- Job: the fixed half of a hand-tightened joint that holds a drone's removable arm. 720 a year.
- Datum: the end of the hull's stub; outward is positive.
- Stub: 48 mm outside, 45.6 mm bore, aluminium; four M3 screws at -14, 90° apart.
- Arm spigot: 33.96 mm pilot, 34.5 mm long; its flange seats at +17.
- Seal ring on the pilot: 34.5 mm outside when free, at +1 when home.
- Locating pin on the pilot: 3 mm across, standing 3.5 mm proud, at +9.5 when home, in line with one of the four screws: the top one for an anticlockwise rotor, the bottom one for a clockwise rotor. It stops the arm from turning, and from entering a socket of the other hand.
- Collar: M45 × 1.5, engaging from +6.5 to +17. Its plain 45.1 mm mouth covers +3.5 to +6.5, and it must not shake loose.
- Connector inside: 33.9 mm across, from -30.5 to -19.5, leads to the rear.
- Load: 70 N across the arm, 467 mm beyond the seat.
- Rain.

The joint sees 70 N × 467 mm = 33 N m. A long 34 mm bore takes it as a couple of about 1 kN at each end of the pilot. Thread, seat and bore must run true to one another, so they are turned in one chucking from 6061.

A 45.3 mm sleeve, 22 mm long, is bonded into the stub up to a 3 mm flange, and the four screws lock it. The tail narrows to 37 mm, and a lip inside it stops the connector.

The pin runs in a slot 3.1 mm wide and 9.5 mm deep, milled from the nose. On its way in, the seal ring would rub over the slot's sharp end, so the bore opens there to 35 mm between two ramps. The ring passes that end untouched and seals further in.

The thread's relief groove, 42.5 mm at its root, holds a rubber ring that rubs in the collar's mouth and brakes it.

CAD program (FreeCAD, mm):

```python
"""Socket."""

import math
import FreeCAD as App
import Part
from FreeCAD import Vector

GLUE = 0.15  # bond line
WALL = 1.2
STUB_D = 48
PILOT_D = 34
COLLAR_THREAD = 45
SOCKET_FLANGE, SOCKET_NOSE, SOCKET_SLEEVE, SOCKET_TAIL, SOCKET_SCREW = 3, 17, 22, (37, 32), -14
SOCKET_LIP, LOCK_ROOT, LOCK_GROOVE = (30, 1.5), 42.5, (4, 6)  # the thread's relief holds a ring that brakes the collar
KEY_SLOT = (3.1, 9.5)
SLOT_RELIEF_D, SLOT_RELIEF_LAND, SLOT_RELIEF_RAMP = 35, 1, 1.5  # in the socket's bore, so that the seal passes the slot's end without touching it


def polar(r, degrees):
    return r * math.cos(math.radians(degrees)), r * math.sin(math.radians(degrees))


def half_section(*points):
    """The section of a turned piece, from (diameter, z) corners."""
    corners = [Vector(d / 2, 0, z) for d, z in points]
    return Part.Face(Part.makePolygon(corners + corners[:1]))


def cross_planes(z, d):
    """Four faces round a cylinder of diameter d along Z, each looking outward."""
    return [(Vector(*polar(d / 2, a), z), Vector(*polar(1, a), 0)) for a in (0, 90, 180, 270)]


SOCKET_D = STUB_D - 2 * WALL - 2 * GLUE
SOCKET_OUTSIDE = [
    (COLLAR_THREAD - 2.4, SOCKET_NOSE), (COLLAR_THREAD, SOCKET_NOSE - 1.2), (COLLAR_THREAD, LOCK_GROOVE[1]), (LOCK_ROOT, LOCK_GROOVE[1]),
    (LOCK_ROOT, LOCK_GROOVE[0]), (COLLAR_THREAD, LOCK_GROOVE[0]), (COLLAR_THREAD, SOCKET_FLANGE), (STUB_D, SOCKET_FLANGE), (STUB_D, 0),
    (SOCKET_D, 0), (SOCKET_D, -SOCKET_SLEEVE), (SOCKET_TAIL[0], -SOCKET_SLEEVE - 1), (SOCKET_TAIL[0], -SOCKET_TAIL[1]),
]
SOCKET_SEAT = SOCKET_LIP[1] - SOCKET_TAIL[1]
SOCKET_INSIDE = [(PILOT_D + 1.2, SOCKET_NOSE), (PILOT_D, SOCKET_NOSE - 1), (PILOT_D, SOCKET_SEAT), (SOCKET_LIP[0], SOCKET_SEAT), (SOCKET_LIP[0], -SOCKET_TAIL[1])]
RELIEF_Z = [SOCKET_NOSE - KEY_SLOT[1] + side * SLOT_RELIEF_LAND / 2 for side in (1, -1)]
SOCKET_RELIEF = [(PILOT_D, RELIEF_Z[0] + SLOT_RELIEF_RAMP), (SLOT_RELIEF_D, RELIEF_Z[0]), (SLOT_RELIEF_D, RELIEF_Z[1]), (PILOT_D, RELIEF_Z[1] - SLOT_RELIEF_RAMP)]

socket = half_section(*SOCKET_OUTSIDE, *SOCKET_INSIDE[::-1]).revolve(Vector(0, 0, 0), Vector(0, 0, 1), 360)
socket = socket.cut(half_section(*SOCKET_RELIEF).revolve(Vector(0, 0, 0), Vector(0, 0, 1), 360))
socket = socket.cut(Part.makeBox(STUB_D / 2, *KEY_SLOT, Vector(-STUB_D * 3 / 4, -KEY_SLOT[0] / 2, SOCKET_NOSE - KEY_SLOT[1])))
for centre, outward in cross_planes(SOCKET_SCREW, SOCKET_D):
    socket = socket.cut(Part.makeCylinder(3 / 2, 12, centre - outward * 6, outward))

result = socket
Part.show(result)
```
